Design the backbone of a cabinet servo drive: it carries and cools the electronics and bolts flat to a steel panel. Dimensions are in mm from the drive's lower left front corner: x across, y back, z up. The panel is at y 130, with M4 screws at x 5, z 156 and x 39, z 5. A power module losing 21 W, 33.8 wide in y and 63 high over its clamps, seats at x 28, centred on y 95, z 102, with two M4 screws 53 apart in z. A board rests at x 16 on M3 screws at (y, z) 23, 151.8; 119.5, 142.5; 119.5, 8.2; 80, 8.2; and 23, 8.2. Two M4 earth screws enter at y 0.5, z 4.8, x 14.5 and 25.5. Capacitors fill x 16–41, y 58–118, z 15.5–66.5 and need 3 of air. A relay fills x 16–41, y 43.7–54.3, z 13.5–37.5, and a control board x 27–28.6, y 3.5–66, z 58.5–147. A plastic case hooks behind the left rear edge at z 22 and 128, and tongues 7.6 wide on its roof and floor enter the back wall at x 17.5. The roof is up to 2.4 thick, with its top at z 160, and at z 161.5 behind y 68. A side cover slides on from the right and snaps over three barbs 8 long: one at the top at x 31, y 32, and two below at x 26.5, y 32 and 105. The drive is 44 wide. Air is 40 °C, with no fan; the slot is 50 wide and 180 high; 20,000 a year.

Seats, bosses, fins and a mounting wall in one piece, 20,000 times a year, point to die-cast A380. A plate 2.6 mm thick joins everything and parts the die at x 31.

Seven rows of upright fins stand 13 mm off it, 2.6 mm thick at the root, with 1.5° of draft. Their sides total about 15,000 mm², which at 7 W/m²K and 50 K sheds only 5 W. The panel must take most of the 21 W, so the back is milled flat. The module's pad stands 0.4 mm proud of the plate, so a cutter can face it alone, and bosses behind it give its M4 screws depth.

Below the fins the plate opens into a bay that clears the capacitors by 3.5 mm. Five bosses reach to x 16 and are milled to one height. The earth block has a foot and a rib along the lower rail, to bear the screws' tightening torque. The lower hanging slot is open below, so the drive drops over its screw.

The part in CadQuery (millimetres):

```python
"""Heat sink."""

import math
import cadquery as cq

STOCK = 0.5  # on die-cast faces that are machined
DRAFT_OUT = 1.5
DRAFT_IN = 3
BOARD_T = 1.6
BODY_W = 44
DEPTH = 130
HEIGHT = 160
REAR_HEIGHT = 161.5
WALL = 2
RIM_WALL = 2.4
SINK_Y = 68
BACK_Y = 126.3
SEAM_GAP = 0.2
HOOK_Z, HOOK_L, HOOK_H, HOOK_Y = (22, 128), 12, 0.8, 128.3  # hold the case forward
TONGUE_X, TONGUE_NOTCH, TONGUE_NOTCH_R = 17.5, (8, 4.5), 2.1  # tongues of roof and floor lie in the chassis' back wall, and hold the case sideways
CATCH_Y, CATCH_L, CATCH_H, CATCH_W = 32, 8, 0.7, 4
LOW_CATCH_X, LOW_CATCH_Y = 26.5, (CATCH_Y, 105)
BAY_Z = 70
EARTH_X, EARTH_Z, EARTH_Y, EARTH_SCREWS = 9.2, (0.6, 9), (0.5, 7), (14.5, 25.5)
BASE_X, PARTING_X, SINK_DRAFT, BACK_EDGE = 28.4, 31, 1, 2.2
FIN_T, FIN_DRAFT = 2.6, 1.5
RAIL_Z, RAIL_FROM = (2.3, 12), 18.5
FIN_FOOT, FIN_TOP, FIN_TOP_FROM = BAY_Z + 2, REAR_HEIGHT - RIM_WALL, SINK_Y + 3.5  # plate and fins bear the roof; the first fin passes under its step
FINS = [(69.5, FIN_FOOT, HEIGHT - RAIL_Z[0]), *[(y, FIN_FOOT, FIN_TOP) for y in (78, 86.5, 103.5, 111.5, 119.5)], (95, 82, 122), (95, 135, FIN_TOP)]  # y, from, to
RIB_X, RIB_TOP, EARTH_FOOT_Y = 19.5, 5.8, 12  # a foot and a rib along the lower rail bear the earth screws' torque
LUG_Z, HANG_D, HANG_HOLE, HANG_SLOT = 150.2, 5, (5, 156), (39, 5)  # (x, z); the slot is open below, and drops over its screw
BOSS_D, BOSSES = 7, [(23, 151.8), (119.5, 142.5), (119.5, 8.2), (80, 8.2), (23, 8.2)]
POWER_X = 14.4
POWER_TOP = POWER_X + BOARD_T
MODULE_AT = (95, 102)
MODULE_SIZE = (33.8, 48, 12)
MODULE_PITCH = 53


def slope(degrees):
    return math.tan(math.radians(degrees))


def corner_arc(before, corner, after):
    """Start, middle and end of the arc that rounds a corner (x, y, radius); a sharp corner gives itself."""
    at = cq.Vector(*corner[:2])
    if len(corner) < 3 or not corner[2]:
        return [at]
    back, on = (cq.Vector(*before[:2]) - at).normalized(), (cq.Vector(*after[:2]) - at).normalized()
    half, radius = back.getAngle(on) / 2, corner[2]
    reach = radius / math.tan(half)
    return [at + back * reach, at + (back + on).normalized() * (radius / math.sin(half) - radius), at + on * reach]


def outline(plane, corners):
    """A closed wire on a workplane through corners (x, y) or (x, y, radius)."""
    arcs = [corner_arc(corners[k - 1], c, corners[(k + 1) % len(corners)]) for k, c in enumerate(corners)]
    path = plane.moveTo(arcs[0][-1].x, arcs[0][-1].y)
    for arc in arcs[1:]:
        path = path.lineTo(arc[0].x, arc[0].y)
        if len(arc) == 3:
            path = path.threePointArc(arc[1], arc[2])
    if len(arcs[0]) == 3:
        path = path.lineTo(arcs[0][0].x, arcs[0][0].y).threePointArc(arcs[0][1], arcs[0][2])
    return path.close()


def inset(corners, by):
    """Corners that run anticlockwise, with every edge moved inward."""
    moved = []
    for k, corner in enumerate(corners):
        at = cq.Vector(*corner[:2])
        a = (at - cq.Vector(*corners[k - 1][:2])).normalized()
        b = (cq.Vector(*corners[(k + 1) % len(corners)][:2]) - at).normalized()
        shift = cq.Vector(-a.y - b.y, a.x + b.x, 0) * (by / (1 + a.dot(b)))
        radius = corner[2] - math.copysign(1, a.cross(b).z) * by if len(corner) > 2 and corner[2] else 0
        moved.append((at.x + shift.x, at.y + shift.y, radius))
    return moved


def box_corners(x0, y0, x1, y1, radius=0):
    return [(x0, y0, radius), (x1, y0, radius), (x1, y1, radius), (x0, y1, radius)]


def centred(at, size, radius=0):
    return box_corners(at[0] - size[0] / 2, at[1] - size[1] / 2, at[0] + size[0] / 2, at[1] + size[1] / 2, radius)


def side(x):
    """A plane parallel to the drive's side wall, with axes (y, z)."""
    return cq.Workplane("YZ", origin=(x, 0, 0))


def front(y):
    """A plane parallel to the drive's front, with axes (x, z); it faces the viewer."""
    return cq.Workplane("XZ", origin=(0, y, 0))


def drafted(corners, x, to_x, draft):
    """A block with an outline (y, z) at x, which narrows by the draft towards to_x."""
    narrow = inset(corners, abs(to_x - x) * slope(draft))
    return cq.Workplane(obj=cq.Solid.makeLoft([outline(side(x), corners).val(), outline(side(to_x), narrow).val()]))


def drafted_boss(at, radius, x, to_x, draft):
    """A round boss at (y, z), which narrows by the draft towards to_x."""
    length = abs(to_x - x)
    way = math.copysign(1, to_x - x)
    return cq.Solid.makeCone(radius, radius - length * slope(draft), length, cq.Vector(x, *at), cq.Vector(way, 0, 0))


TAP_DEPTH, DRILL_DEPTH = 7.5, 9  # blind M3 holes


def tapped(d, pitch, thread=TAP_DEPTH, depth=DRILL_DEPTH):
    """A blind tapped hole that starts at the origin and runs along +Z."""
    core = (d - pitch) / 2
    points = [(0, 0), (d / 2, 0), (d / 2, thread), (core, thread), (core, depth), (0, depth + core / slope(70))]
    return cq.Workplane("XZ").polyline(points).close().revolve(360, (0, 0), (0, 1))


MODULE_X = POWER_TOP + MODULE_SIZE[2]
MODULE_SCREWS = [(MODULE_AT[0], MODULE_AT[1] + s * MODULE_PITCH / 2) for s in (-1, 1)]
MODULE_PAD = (MODULE_SIZE[0] + 2, MODULE_PITCH + 10.6)
EARTH_AT_Z, EARTH_THREAD, EARTH_DRILL = sum(EARTH_Z) / 2, 8.1, 9.2
SINK_STOCK = 0.9  # on drafted faces that are milled square


def mirrored_z(points):
    """The same (x, z) outline at the top of the drive as at its bottom."""
    return [(x, HEIGHT - z) for x, z in points]


def sink_casting():
    low, high, back = *RAIL_Z, DEPTH + SINK_STOCK
    edge, bay_end = SINK_Y + SEAM_GAP, BACK_Y + 0.5
    plate = [(EARTH_Y[1] - 1, low), (back, low), (back, FIN_TOP), (FIN_TOP_FROM, FIN_TOP), (FIN_TOP_FROM, HEIGHT - low), (RAIL_FROM, HEIGHT - low, 2), (RAIL_FROM, HEIGHT - high, 2), (edge, HEIGHT - high, 1),
             (edge, BAY_Z, 1), (bay_end, BAY_Z, 3), (bay_end, high, 3), (RAIL_FROM, high, 2), (RAIL_FROM - 4, EARTH_Z[1]), (EARTH_Y[1] - 1, EARTH_Z[1])]
    wall = box_corners(BACK_Y, 0, back, REAR_HEIGHT)

    # back wall, with the hanging lug and the rebates for the case's hooks
    sink = drafted(wall, PARTING_X, 0, SINK_DRAFT)
    sink = sink.cut(outline(front(DEPTH + 2), [(-1, -1), (BACK_EDGE, -1), (BACK_EDGE, LUG_Z), (-1, LUG_Z + 0.1)]).extrude(8))
    for z in HOOK_Z:
        rebate = box_corners(HOOK_Y - 0.1, z - HOOK_L / 2 - 1, back + 2, z + HOOK_L / 2 + 1)
        sink = sink.cut(drafted(rebate, BACK_EDGE, BACK_EDGE + HOOK_H + 0.4, DRAFT_IN))
    sink = sink.union(drafted(wall, PARTING_X, BODY_W, SINK_DRAFT))

    # base plate with two rails and the capacitors' bay, the earth block with its foot and rib, the module's pad and the board's bosses
    sink = (
        sink.union(drafted(plate, PARTING_X, BASE_X, DRAFT_OUT))
        .union(drafted(box_corners(EARTH_Y[0] - SINK_STOCK + 0.2, EARTH_Z[0], EARTH_Y[1], EARTH_Z[1]), PARTING_X, EARTH_X, SINK_DRAFT))
        .union(drafted(box_corners(EARTH_Y[1] - 1, EARTH_Z[0], EARTH_FOOT_Y, EARTH_Z[1]), PARTING_X, RIB_X, SINK_DRAFT))
        .union(drafted(box_corners(EARTH_FOOT_Y - 1, low, BACK_Y + 1, RIB_TOP), PARTING_X, RIB_X, DRAFT_OUT))
        .union(drafted(centred(MODULE_AT, MODULE_PAD, 3), BASE_X, MODULE_X - STOCK, 5))
    )
    for at in BOSSES:
        sink = sink.union(drafted_boss(at, BOSS_D / 2, BASE_X, POWER_TOP - STOCK, DRAFT_OUT))

    # fins, the bosses of the module's screws, and the catches of the side cover
    for y, foot, top in FINS:
        sink = sink.union(drafted(box_corners(y - FIN_T / 2, foot, y + FIN_T / 2, top), PARTING_X, BODY_W, FIN_DRAFT))
    for at in MODULE_SCREWS:
        sink = sink.union(drafted_boss(at, BOSS_D / 2 + 0.2, PARTING_X, PARTING_X + 5, DRAFT_IN))
    tip = WALL - CATCH_H
    barb = [(PARTING_X, low + 3), (PARTING_X, tip), (PARTING_X + 0.6, tip + 0.05), (PARTING_X + CATCH_W, low), (PARTING_X + CATCH_W, low + 2.8)]
    sink = sink.union(front(CATCH_Y).polyline(mirrored_z(barb)).close().extrude(CATCH_L / 2, both=True))
    barb = [(LOW_CATCH_X, low + 1), (LOW_CATCH_X, tip), (LOW_CATCH_X + 0.6, tip + 0.05), (PARTING_X, low), (PARTING_X, low + 1)]
    for y in LOW_CATCH_Y:
        sink = sink.union(front(y).polyline(barb).close().extrude(CATCH_L / 2, both=True))
    return sink


sink = (
    sink_casting()
    .cut(outline(front(DEPTH), box_corners(-1, -1, BODY_W + 1, REAR_HEIGHT + 1)).extrude(-2))
    .cut(outline(front(EARTH_Y[0]), box_corners(0, 0, BODY_W, EARTH_Z[1] + 1)).extrude(2))
    .cut(outline(side(MODULE_X), centred(MODULE_AT, MODULE_PAD)).extrude(-1))
    .cut(side(POWER_TOP).pushPoints(BOSSES).circle((BOSS_D + 1) / 2).extrude(-1))
)
for y, z in BOSSES:
    sink = sink.cut(tapped(3, 0.5).rotate((0, 0, 0), (0, 1, 0), 90).translate((POWER_TOP, y, z)))
sink = sink.cut(side(MODULE_X).pushPoints(MODULE_SCREWS).circle(2).extrude(10))
for x in EARTH_SCREWS:
    hole = tapped(4, 0.7, EARTH_THREAD, EARTH_DRILL).rotate((0, 0, 0), (1, 0, 0), -90)
    sink = sink.cut(hole.translate((x, EARTH_Y[0], EARTH_AT_Z)))

through = DEPTH - BACK_Y + 0.5
sink = sink.cut(front(DEPTH).pushPoints([HANG_HOLE]).circle(HANG_D / 2).extrude(through))
sink = sink.cut(front(DEPTH).center(HANG_SLOT[0], 0).slot2D(2 * HANG_SLOT[1] + HANG_D, HANG_D, 90).extrude(through))
for z in (0, REAR_HEIGHT):
    notch = centred((TONGUE_X, z), (TONGUE_NOTCH[0], 2 * TONGUE_NOTCH[1]), TONGUE_NOTCH_R)
    sink = sink.cut(outline(front(DEPTH), notch).extrude(through))

result = sink
```
